- A loose-fitting pin joins a balancing cylinder to a robot's cast iron arm. This part keeps the pin from creeping out and dirt from getting in.
- The pin is 40 mm in diameter, lies level at all times, and sits in a blind bore. Its end is 0.3 mm below a flat, milled boss.
- The boss is 95 mm across, centred on the bore.
- Four M6 holes are tapped 11 mm deep in the boss, 36° apart on a 29 mm radius, all in the part that the cylinder never pulls toward.
- Along the pin there is only creep from vibration; the cylinder pulls across it.
- Fitters take it off to draw the pin.
- Metal dust and oil mist.
- 200 robots a year, one on each.

There is hardly any force to hold, so a flat disc does the work: 94 mm across, just inside the boss, and 4 mm thick so that it stays flat on the milled face. The pin can then move only its 0.3 mm.

Four M6 screws hold it, through 6.6 mm holes on a 29 mm radius. That leaves about 6 mm between the bore's edge and the clearance holes, and plenty outside them. They lie 36° apart on one side of the disc, to meet the boss's threads.

The disc is laser-cut from S235 sheet with its holes, tumbled to take off the sharp edges that a fitter would handle, and painted. Nothing needs machining.

The part in FreeCAD (millimetres):

```python
"""Pin cover."""

import math
import FreeCAD as App
import Part
from FreeCAD import Vector


def ring(r, angles):
    return [Vector(r * math.cos(math.radians(a)), r * math.sin(math.radians(a)), 0) for a in angles]


def groups(middles, count, step):
    return [m + step * (k - (count - 1) / 2) for m in middles for k in range(count)]


CLEAR = {3: 3.4, 4: 4.5, 5: 5.5, 6: 6.6, 8: 9, 10: 11, 12: 13.5, 16: 17.5, 24: 26}
CLEVIS_R = 50
PIN_COVER_T, PIN_COVER_SCREWS = 4, ring(29, groups([-84], 4, 36))

t = PIN_COVER_T
holes = [Part.makeCylinder(CLEAR[6] / 2, t + 2, place - Vector(0, 0, 1)) for place in PIN_COVER_SCREWS]

sheet = Part.makeCylinder((2 * CLEVIS_R - 6) / 2, t)
sheet = sheet.cut(holes)

result = sheet
Part.show(result)
```
